Design the frame that holds the right-hand drive in an exoskeleton's waist pack. Datum: x from the pack's middle, d down from its top, z from its back.

- Gearmotor axis: d 21, z 20. Its clamp block fills x 52.5 to 59.5, is 31.9 thick over the 6 mm bosses round its M3 bolts, and has these at x 56, 14.5 above and below the axis.
- Shaft-tip bearing: 15 mm outside, 17 mm flange, outer face at x 76.
- Chain at x 65.25, with runs 8.3 either side of the axis in z. They lead to two sheath seats at d 150, with 9 mm spigots and 14 mm flanges.
- Casing bosses: x 45, d 5.5 and 93, z 4.2 to 35.9. All bolts are M3 x 40.
- A sliding chain cover closes the top.
- Front cover: M3 screws at x 70, z 45.5, d 18 and 73.
- Signal cables of 4.5 and 2 mm leave at the bottom, under a screwed bar.
- One sheath pushes up with 990 N; the chain pulls the shaft down equally.
- The motor needs air. 30 a year.

Both 990 N forces act on this piece in opposite directions, so it is built as a channel, 40 mm deep, that closes them within itself. The sheath seats press the lower end wall: 990 N on a 14 mm flange round a 9 mm hole is 11 MPa. That wall is 7 mm thick, and thickened to 18 mm on its open side. At the other end, ribs on both flanges back the motor block, and the 4 mm outer wall holds the tip bearing.

The open side lets the assembled drive slide in. Ears on the flanges reach over the casing's bosses, and hexagonal pockets hold the nuts. Six slots in the outer wall let air through. Grooves at the top take the chain cover, and round-bottomed beds at the bottom take the cables.

Thirty a year don't pay for a mould of this shape, so it is sintered in PA12, lying flat. The bearing and seat holes are reamed, since printed holes are too rough for bonded fits.

CAD program (FreeCAD, mm):

```python
"""Cartridge right. x and z are the brief's; y points up from the pack's top, so y = -d."""

import math
import FreeCAD as App
import Part
from FreeCAD import Vector

PLAY = 0.2  # a side, between printed pieces
SQUEEZE = 0.3
SIGNAL_D, LEAD_D = 4.5, 2
PACK_H = 150
PACK_HALF = 76
CARTRIDGE_D, FLANGE_T, CARTRIDGE_IN, CARTRIDGE_WALL, END_WALL = 40, 4, 52.5, 4, 7
END_BLOCK, END_BLEND = 18, 3  # the end wall is backed by a block on its open side, and by the unslotted end of the outer wall
MOTOR_Z = CARTRIDGE_D / 2
MOTOR_Y = {1: -21, -1: -44}  # right and left: the motors lie one above the other
BLOCK_X = (52.5, 59.5)
BLOCK_BOLT_X = 56
BLOCK_BOLT = 14.5
BLOCK_BOSS = 6
RAIL_H = 1.8
EAR_BOLTS = [(45, -5.5), (45, -93)]
TIP_BEARING = dict(bore=6, inner=8.4, outer=15, width=5, flange=17, lip=1.2)  # F696ZZ; it takes half of the chain's 990 N
TIP_SEAT = TIP_BEARING["outer"] + 0.03  # room for retaining compound
CHAIN_X = (BLOCK_X[1] + PACK_HALF - TIP_BEARING["width"]) / 2  # midway between motor block and tip bearing, 1.8 clear of each
SPROCKET_TEETH = 8
CHAIN_PITCH = 6.35
SPROCKET_R = CHAIN_PITCH / 2 / math.sin(math.pi / SPROCKET_TEETH)
BOSS_SPIGOT = (9, END_WALL - 0.5)
HINGE_LUGS = {-18: -1, -73: 1}
LUG_X = 70
LUG_Z = 45.5
LUG_T = 6
CHAIN_COVER_X, CHAIN_COVER_Y, TONGUE, BEAD_R = 60, (-3.5, -1.5), 1.5, 0.9
RELIEF_SCREWS = (11, 33)
RELIEF_DEEP = 6.8
LEAD_Z = 26
RELIEF_Y = END_WALL / 2 - PACK_H


def block(xs, ys, zs):
    return Part.makeBox(abs(xs[1] - xs[0]), abs(ys[1] - ys[0]), abs(zs[1] - zs[0]), Vector(min(xs), min(ys), min(zs)))


def rod(d, start, end):
    start = Vector(start)
    run = Vector(end) - start
    return Part.makeCylinder(d / 2, run.Length, start, run)


def rounded(points, z):
    """A polygon from (u, v, radius of the corner)."""
    bends = []
    for i, (u, v, r) in enumerate(points):
        p = Vector(u, v, z)
        before, after = points[i - 1], points[(i + 1) % len(points)]
        back = (Vector(before[0], before[1], z) - p).normalize()
        ahead = (Vector(after[0], after[1], z) - p).normalize()
        if r:
            half = back.getAngle(ahead) / 2
            reach = r / math.tan(half)
            middle = p + (back + ahead).normalize() * (r / math.sin(half) - r)
            bends.append((p + back * reach, middle, p + ahead * reach))
        else:
            bends.append((p, None, p))
    edges = []
    for i, (start, middle, end) in enumerate(bends):
        edges.append(Part.LineSegment(bends[i - 1][2], start).toShape())
        if middle is not None:
            edges.append(Part.Arc(start, middle, end).toShape())
    return Part.Face(Part.Wire(edges))


def arch(foot, spring, crown, far_spring, far_foot):
    """A face with straight legs and a round end."""
    arc = Part.Arc(spring, crown, far_spring).toShape()
    legs = Part.makePolygon([far_spring, far_foot, foot, spring])
    return Part.Face(Part.Wire([arc, *legs.Edges]))


def slot(x, y0, y1, z, width):
    """An upright slot's face, across x, from y1 up to y0."""
    r = width / 2
    a, b = Vector(x, y1 + r, z - r), Vector(x, y0 - r, z - r)
    c, d = Vector(x, y0 - r, z + r), Vector(x, y1 + r, z + r)
    return Part.Face(Part.Wire([
        Part.LineSegment(a, b).toShape(),
        Part.Arc(b, Vector(x, y0, z), c).toShape(),
        Part.LineSegment(c, d).toShape(),
        Part.Arc(d, Vector(x, y1, z), a).toShape(),
    ]))


NUTS = {3: (5.5, 2.4), 4: (7, 3.2), 5: (8, 4.7), 8: (13, 4)}


def cover_beads():
    return [(CHAIN_COVER_X + 1.5, s * (MOTOR_Z - FLANGE_T + TONGUE - 0.5)) for s in (-1, 1)]


def insert_hole(at, way, through):
    """For an M3 heat-set insert, with room for the screw's tip behind it."""
    at, way = Vector(at), Vector(way)
    return [rod(4, at, at + way * 4), rod(3.3, at, at + way * through)]


hand = 1

motor, wall, end, backing = MOTOR_Y[hand], PACK_HALF - CARTRIDGE_WALL, END_WALL - PACK_H, END_BLOCK - PACK_H
bolts = [*EAR_BOLTS, *[(BLOCK_BOLT_X, motor + y) for y in (-BLOCK_BOLT, BLOCK_BOLT)]]

(x0, y0), (x1, y1) = EAR_BOLTS
points = [(PACK_HALF, 0, 3.5), (x0 - 5.5, 0, 3.5), (x0 - 5.5, y0 - 4, 3.5), (CARTRIDGE_IN, y0 - 11, 3.5), (CARTRIDGE_IN, y1 + 13, 3.5),
          (x1 - 5.5, y1 + 3.5, 3.5), (x1 - 5.5, y1 - 3.5, 3.5), (CARTRIDGE_IN, y1 - 13, 3.5), (CARTRIDGE_IN, -PACK_H, 0), (PACK_HALF, -PACK_H, 3.5)]
frame = rounded(points, 0).extrude(Vector(0, 0, CARTRIDGE_D))
frame = frame.makeChamfer(0.8, [e for e in frame.Edges if abs(e.Vertexes[0].Z - e.Vertexes[-1].Z) < 1e-6])

cavity = rounded([(0, 1, 0), (0, backing, 0), (CHAIN_COVER_X + 1.5, backing, 0), (CHAIN_COVER_X + 1.5, end, 0), (wall, end, END_BLEND), (wall, 1, 0)], FLANGE_T)
frame = frame.cut(cavity.extrude(Vector(0, 0, CARTRIDGE_D - 2 * FLANGE_T)))

shoulder = motor - BLOCK_BOLT - BLOCK_BOSS / 2 - 0.1
for z, way in ((FLANGE_T, 1), (CARTRIDGE_D - FLANGE_T, -1)):  # a rail along each flange; its cross rib backs the motor block
    frame = frame.fuse(block((CARTRIDGE_IN, CHAIN_COVER_X + 1.5), (shoulder - 2, shoulder), (z, z + way * RAIL_H)))
    frame = frame.fuse(block((CHAIN_COVER_X - 0.5, CHAIN_COVER_X + 1.5), (end, shoulder), (z, z + way * RAIL_H)))
frame = frame.fuse(block((CARTRIDGE_IN, CHAIN_COVER_X - 0.5), (-2.6, 0), (FLANGE_T, CARTRIDGE_D - FLANGE_T)))  # a post joins the flanges at the top
frame = frame.removeSplitter()

# the outer wall is slotted
for y0, y1 in ((motor - 14, (motor + end - 14) / 2 + 2), ((motor + end - 14) / 2 - 2, backing)):
    for k in (-1, 0, 1):
        frame = frame.cut(slot(wall, y0, y1, MOTOR_Z + 10 * k, 6).extrude(Vector(CARTRIDGE_WALL, 0, 0)))
frame = frame.cut(rod(TIP_SEAT, (wall, motor, MOTOR_Z), (PACK_HALF, motor, MOTOR_Z)))
frame = frame.cut(rod(TIP_BEARING["flange"] + 0.3, (PACK_HALF - TIP_BEARING["lip"], motor, MOTOR_Z), (PACK_HALF, motor, MOTOR_Z)))
for z in (MOTOR_Z - SPROCKET_R, MOTOR_Z + SPROCKET_R):  # reamed for the sheath seats
    frame = frame.cut(rod(BOSS_SPIGOT[0], (CHAIN_X, end + 1, z), (CHAIN_X, -PACK_H, z)))

groove = (CHAIN_COVER_Y[0] - PLAY, CHAIN_COVER_Y[1] + PLAY)  # for the chain cover, with a dimple for each of its beads
frame = frame.cut(block((CHAIN_COVER_X - PLAY, PACK_HALF), groove, (FLANGE_T - TONGUE, CARTRIDGE_D - FLANGE_T + TONGUE)))
frame = frame.cut(block((CHAIN_COVER_X - PLAY, PACK_HALF), (groove[1], 1), (FLANGE_T, CARTRIDGE_D - FLANGE_T)))
for x, z in cover_beads():
    start, stop = groove if z < 0 else groove[::-1]  # keeps the cylinder's seam in the open groove
    frame = frame.cut(rod(2 * (BEAD_R + PLAY), (x, start, MOTOR_Z + z), (x, stop, MOTOR_Z + z)))

for y, way in HINGE_LUGS.items():
    lug = arch(Vector(LUG_X - 4, y, CARTRIDGE_D - 1), Vector(LUG_X - 4, y, LUG_Z), Vector(LUG_X, y, LUG_Z + 4),
               Vector(LUG_X + 4, y, LUG_Z), Vector(LUG_X + 4, y, CARTRIDGE_D - 1))
    frame = frame.fuse(lug.extrude(Vector(0, -way * LUG_T, 0))).removeSplitter()
    for hole in insert_hole((LUG_X, y, LUG_Z), (0, -way, 0), LUG_T):
        frame = frame.cut(hole)

nut_r = (NUTS[3][0] / 2 + 0.1) / math.cos(math.pi / 6)
for x, y in bolts:
    frame = frame.cut(rod(3.2, (x, y, 0), (x, y, CARTRIDGE_D)))
    angles = [math.radians(30 + 60 * i) for i in range(6)]
    nut = [Vector(x + nut_r * math.cos(a), y + nut_r * math.sin(a), 0) for a in angles]
    pocket = Part.Face(Part.makePolygon([*nut, nut[0]]))
    frame = frame.cut(pocket.extrude(Vector(0, 0, NUTS[3][1] + 0.1)))

for z, d in ((MOTOR_Z, SIGNAL_D), (LEAD_Z, LEAD_D)):  # beds of the signal cables, under the strain relief
    bed = CARTRIDGE_IN + d / 2 - SQUEEZE
    channel = arch(Vector(CARTRIDGE_IN, backing, z - d / 2), Vector(bed, backing, z - d / 2), Vector(bed + d / 2, backing, z),
                   Vector(bed, backing, z + d / 2), Vector(CARTRIDGE_IN, backing, z + d / 2))
    frame = frame.cut(channel.extrude(Vector(0, -PACK_H - backing, 0)))
for z in RELIEF_SCREWS:
    frame = frame.cut(rod(2.2, (CARTRIDGE_IN, RELIEF_Y, z), (CARTRIDGE_IN + RELIEF_DEEP, RELIEF_Y, z)))

result = frame.removeSplitter()
Part.show(result)
```
